A palm-sized quadcopter needs its circuit board closed in from above; parts on the board reach z 34.3, measured from the floor, with x and y from the craft's centre and the nose toward −x. The cover sits on the frame's rim, 33 mm wide with a 1 mm wall, at z 29, stepping down to z 26 ahead of x −37, and runs from the nose piece at x −42 to the tail at x 41; the frame offers seats at (−28.2, ±10.8, 26) and (34.5, ±6, 27.4), reached from below. A separate canopy lies on its crown with 1.6 mm pegs at x −10.5 and 30.5, a button with a 6.2 mm flange works through it at x 9, and a hand may press on the canopy with 30 N. Yearly need: 100,000.

I mould this as a 1 mm ABS dome, since a doubly curved shell carries a hand's push well for its weight and ABS takes glue for the canopy. Its lower edge follows the step in the frame's rim.

Four 3.2 mm bosses come down to the seats, with 1.1 mm pilot holes for 1.4 mm screws driven from below, so no screw shows on top. Four tabs at x ±12 reach 1.4 mm inside the rim, with 0.15 mm of clearance. They place the cover sideways and keep the thin edges flush.

The canopy hides the crown, so I open a 34 × 20 mm window there with 8 mm corners. It lets the button through and saves about 625 mm² × 1 mm, or 0.7 g. The canopy's pegs get 1.8 mm holes beyond each end of the window.

The model, in build123d:

```python
"""Top cover."""

import functools
import math
from itertools import accumulate
from build123d import *

DRAFT = 0.6
LEAN = math.tan(math.radians(DRAFT))
WALL = 1.0
SIDES = (1, -1)
RING_Z = 20
RING_TOP = 29
PLAN = [(-52, 0), (-50.5, 4.4), (-46.5, 8.1), (-40, 11.3), (-30, 14.1), (-15, 15.9), (0, 16.4), (15, 16), (27, 15.1), (34, 14.2), (38.3, 12), (40.5, 7), (41, 0)]
BELLY_Z = 10.2
HULL = [(BELLY_Z, -40, 26, 7.4), (10.4, -41, 27.5, 8.8), (11, -42.5, 29.6, 10.5), (12, -44, 31.8, 12.3), (13.3, -45.5, 33.5, 13.8), (15, -47.5, 35.4, 15.3), (17.4, -49.4, 37, 15.95), (RING_Z, -51, 38.2, 16.2)]
BAND = [HULL[-1], (RING_TOP, -52, 41, 16.4)]
SKIRT_Z, SKIRT_X = 26, -37
DOME = [(25.5, -52.3, 41.1, 16.5), (RING_TOP, -52, 41, 16.4), (31, -50.8, 40.7, 16), (33, -47, 39.8, 15), (35, -39.5, 38.2, 13.5), (37, -30, 35.5, 11.5), (39, -18.5, 31, 8.8), (40.6, -7, 25, 5.9), (41.5, 0, 19, 3.6), (41.8, 4, 14.5, 2)]
GLUE = 0.05
WINDOW_X, WINDOW_SIZE, CANOPY_PEGS, PEG_D = 10, (34, 20), [(-10.5, 0, 37.8), (30.5, 0, 36.8)], 1.6
DECK_Z, DECK_TOP = 25, 26
NOSE_AT, NOSE_R, NOSE_END, NOSE_LEAN = (-31, 24.5), 11, -28.8, 1.5
SCREW_PILOT = 1.1
BOSS_D = 3.2
FRONT_SCREWS = [(-28.2, s * 10.8) for s in SIDES]
TAIL_SCREWS, TAIL_SEAT = [(34.5, s * 6) for s in SIDES], 26.4
TAB_X = (-12, 12)


def waterline(z, front, tail, half):
    """The body's plan, stretched from front to tail and to a half width."""
    loop = PLAN + [(x, -y) for x, y in PLAN[-2:0:-1]]
    runs = [0, *accumulate(math.dist(a, b) for a, b in zip(loop, loop[1:] + loop[:1]))]
    start, end, widest = PLAN[0][0], PLAN[-1][0], max(y for _, y in PLAN)
    points = [Vector(front + (x - start) * (tail - front) / (end - start), y * half / widest, z) for x, y in loop]
    return Wire([Edge.make_spline(points, periodic=True, parameters=runs)])


def inset(rows, depth):
    """Waterlines that lie depth inside those given, measured square to the surface."""
    out = []
    for k, (z, front, tail, half) in enumerate(rows):
        a, b = rows[max(k - 1, 0)], rows[min(k + 1, len(rows) - 1)]
        side, fore, aft = (math.atan2(way * (b[i] - a[i]), b[0] - a[0]) for i, way in ((3, 1), (1, -1), (2, 1)))
        along = lambda slope: depth * (1 - math.sin(side) * math.sin(slope)) / math.cos(slope)
        out.append((z + depth * math.sin(side), front + along(fore), tail - along(aft), half - depth * math.cos(side)))
    return out


def lofted(rows):
    return Solid.make_loft([waterline(*row) for row in rows], ruled=len(rows) == 2)


@functools.cache
def dome(depth=0):
    """The upper body, or the surface that lies depth inside it."""
    rows = inset(DOME, depth)
    return lofted([(rows[0][0] - 0.3 * bool(depth), *rows[0][1:]), *rows[1:]])


def band(z0, z1, depth=0):
    """The frame's waist between two heights, depth inside its skin."""
    at = lambda z: tuple(a + (b - a) * (z - RING_Z) / (RING_TOP - RING_Z) + s * depth for a, b, s in zip(*BAND, (0, 1, -1, -1)))
    return lofted([at(z0), at(z1)])


def across(corners, half=30):
    """A side outline drawn out to both sides."""
    with BuildPart() as prism:
        with BuildSketch(Plane.XZ):
            Polygon(*corners, align=None)
        extrude(amount=half, both=True)
    return prism.part


def post(at, d, z0, z1, lean=LEAN):
    """A round boss or hole with draft: d across at z1, wider at z0."""
    way = 1 if z1 > z0 else -1
    return Solid.make_cone(d / 2 + lean * abs(z1 - z0), d / 2, abs(z1 - z0), Plane((*at, z0), x_dir=(1, 0, 0), z_dir=(0, 0, way)))


def rib(at, size, z0, z1):
    """A rectangular rib or pocket with draft: size at z1, wider at z0."""
    more = 2 * LEAN * abs(z1 - z0)
    return Solid.make_loft([Wire.make_rect(size[0] + m, size[1] + m, Plane((*at, z))) for z, m in ((z0, more), (z1, 0))], ruled=True)


def pilot(at, z, depth):
    """A pilot hole with a lead-in, from z upward, or downward if its depth is negative."""
    mouth = Plane((*at, z), x_dir=(1, 0, 0), z_dir=(0, 0, depth))
    return Solid.make_cylinder(SCREW_PILOT / 2, abs(depth), mouth) + Solid.make_cone(SCREW_PILOT / 2 + 0.2, SCREW_PILOT / 2 - 0.1, 0.45, mouth)


def behind_nose(gap=0.0):
    """All that lies behind the nose's back face, gap away from it."""
    (x, z), r = NOSE_AT, NOSE_R - gap
    with BuildPart() as room:
        with BuildSketch(Plane.XZ):
            with BuildLine():
                CenterArc(NOSE_AT, r, 180, 90)
                Polyline((x, z - r), (NOSE_END + gap, z - r), (NOSE_END + gap, 0), (60, 0), (60, 50), (x - r - (50 - z) * math.tan(math.radians(NOSE_LEAN)), 50), (x - r, z))
            make_face()
        extrude(amount=30, both=True)
    return room.part


def above_seam(drop=0.0):
    """All that lies above the seam between frame and top cover, which steps down at the nose."""
    return across([(-60, SKIRT_Z - drop), (SKIRT_X - 1, SKIRT_Z - drop), (SKIRT_X, RING_TOP - drop), (60, RING_TOP - drop), (60, 60), (-60, 60)])


with BuildPart() as cover:
    add(dome())
    add(dome(WALL), mode=Mode.SUBTRACT)
    add(above_seam(), mode=Mode.INTERSECT)
    add(behind_nose(GLUE), mode=Mode.INTERSECT)
    with BuildPart():
        add([post(at, BOSS_D, 40, DECK_TOP) for at in FRONT_SCREWS])
        add([post(at, BOSS_D, 40, TAIL_SEAT + WALL) for at in TAIL_SCREWS])
        add(dome(WALL / 2), mode=Mode.INTERSECT)
    # Tabs that locate it inside the frame's rim
    with BuildPart():
        add([rib((x, s * 15), (WALL, 3.4), 40, RING_TOP - 1.4) for x in TAB_X for s in SIDES])
        add(dome(WALL / 2), mode=Mode.INTERSECT)
        add(band(DECK_TOP, RING_TOP + 0.05, -WALL) - band(DECK_Z, RING_TOP + 1, WALL + 0.15), mode=Mode.SUBTRACT)
    add([pilot(at, DECK_TOP, 5.6) for at in FRONT_SCREWS] + [pilot(at, TAIL_SEAT + WALL, 5) for at in TAIL_SCREWS], mode=Mode.SUBTRACT)
    with BuildSketch(Plane.XY.offset(34)):
        with Locations((WINDOW_X, 0)):
            RectangleRounded(*WINDOW_SIZE, 8)
        with Locations(*[peg[:2] for peg in CANOPY_PEGS]):
            Circle(PEG_D / 2 + 0.1)
    extrude(amount=10, mode=Mode.SUBTRACT)

result = cover.part
```
